This is the round work table of a welding positioner, 300 a year, made in a shop whose mill crosses only 500 mm. It sits on a spindle head 146 mm across, with a 99.96 mm spigot 6 mm high and six M10 threads on a 124 mm circle. On top it must centre a chuck by a hub 239.88 mm outside, 170 mm inside and 16.3 mm long, whose end stands 3 mm below the table's face, and hold it by three M10 screws on a 220 mm circle. Work is clamped with M12 or M14 bolts anywhere from 150 to 240 mm from the axis. It weighs up to 500 kg with its centre 150 mm off the axis. When the table stands upright, fixed side plates pass 6 mm behind the spindle head's face, from 254 mm out on either side. The table also carries welding current.

Bolts out to 240 mm need metal beyond them, so the disc is 550 mm across, with four 15 mm slots ending at 256 mm. An M14 head and washer are 11.3 mm high and would strike the side plates near the slots' ends. A recess 30 mm wide and 8 mm deep under each slot leaves them 3.3 mm proud, 2.7 mm short of the plates.

The disc is laser-cut from S355 plate and faced on both sides to 20 mm. Being wider than the mill's travel, each side takes two clampings, a quarter turn apart. A ring-shaped groove, 168 to 240 mm across and 3 mm deep, centres the chuck. It is cut in one set-up with the middle of the face and the 100 mm bore.

Work 150 mm off centre makes 736 N m, so the worst of the six spindle screws sees 4 × 736 / (6 × 0.124) = 4 kN, light for M10. Their heads sink 11 mm, clear of flat work.

CAD program (FreeCAD, mm):

```python
"""Table."""

import FreeCAD as App
import Part
from FreeCAD import Vector
from math import cos, radians, sin

CLEAR = {3: 3.4, 4: 4.5, 5: 5.5, 6: 6.6, 8: 9, 10: 11}  # ISO 273 clearance holes


def polar(radius, angle):
    return radius * cos(radians(angle)), radius * sin(radians(angle))


def bolt_circle(diameter, count, start=0):
    return [polar(diameter / 2, start + 360 * k / count) for k in range(count)]


TABLE_D = 550
TABLE_T = 20
TABLE_BORE = 100
TABLE_EDGE = 1
SLOT_W, SLOT_FROM, SLOT_TO, SLOTS = 15, 135, 256, 4
SLOT_RECESS_W, SLOT_RECESS_H = 30, 8  # in the underside: the head and washer of an M12 or M14 bolt pass the side plates
TABLE_SCREWS = bolt_circle(124, 6, 30)
CHUCK_BORE = 170
CHUCK_TURN = 2.5
CHUCK_SCREWS = bolt_circle(220, 3)
REGISTER_D = 240
REGISTER_BORE = CHUCK_BORE - 2
REGISTER_H = 3
TABLE_TAPS = bolt_circle(2 * CHUCK_SCREWS[0][0], 3, CHUCK_TURN)


def rod(diameter, start, end, x=0, y=0):
    return Part.makeCylinder(diameter / 2, end - start, Vector(x, y, start))


def tapped(points, size, face):
    return [rod(size, 0, face, x, y) for x, y in points]


COUNTERBORE = {8: (14.5, 8.6), 10: (17.5, 11)}  # for ISO 4762 heads: diameter, depth


def counterbored(points, size, face):
    diameter, depth = COUNTERBORE[size]
    holes = []
    for x, y in points:
        hole = rod(CLEAR[size], 0, face, x, y)
        head = rod(diameter, face - depth, face, x, y)
        holes.append(hole.fuse(head))
    return holes


def table_slots(height, width=SLOT_W):
    r = width / 2
    x1 = SLOT_FROM + SLOT_W / 2
    x2 = SLOT_TO - SLOT_W / 2
    outline = Part.Wire([
        Part.LineSegment(Vector(x1, -r, 0), Vector(x2, -r, 0)).toShape(),
        Part.Arc(Vector(x2, -r, 0), Vector(x2 + r, 0, 0), Vector(x2, r, 0)).toShape(),
        Part.LineSegment(Vector(x2, r, 0), Vector(x1, r, 0)).toShape(),
        Part.Arc(Vector(x1, r, 0), Vector(x1 - r, 0, 0), Vector(x1, -r, 0)).toShape(),
    ])
    slot = Part.Face(outline).extrude(Vector(0, 0, height))
    return [slot.rotated(Vector(0, 0, 0), Vector(0, 0, 1), 360 * k / SLOTS) for k in range(SLOTS)]


table = rod(TABLE_D, 0, TABLE_T).cut(rod(TABLE_BORE, 0, TABLE_T))
table = table.makeChamfer(TABLE_EDGE, [e for e in table.Edges if isinstance(e.Curve, Part.Circle)])
table = table.cut(table_slots(TABLE_T))
table = table.cut(table_slots(SLOT_RECESS_H, SLOT_RECESS_W))
register = rod(REGISTER_D, TABLE_T - REGISTER_H, TABLE_T).cut(rod(REGISTER_BORE, TABLE_T - REGISTER_H, TABLE_T))
table = table.cut(register)
table = table.cut(counterbored(TABLE_SCREWS, 10, TABLE_T))
table = table.cut(tapped(TABLE_TAPS, 10, TABLE_T - REGISTER_H))

result = table
Part.show(result)
```
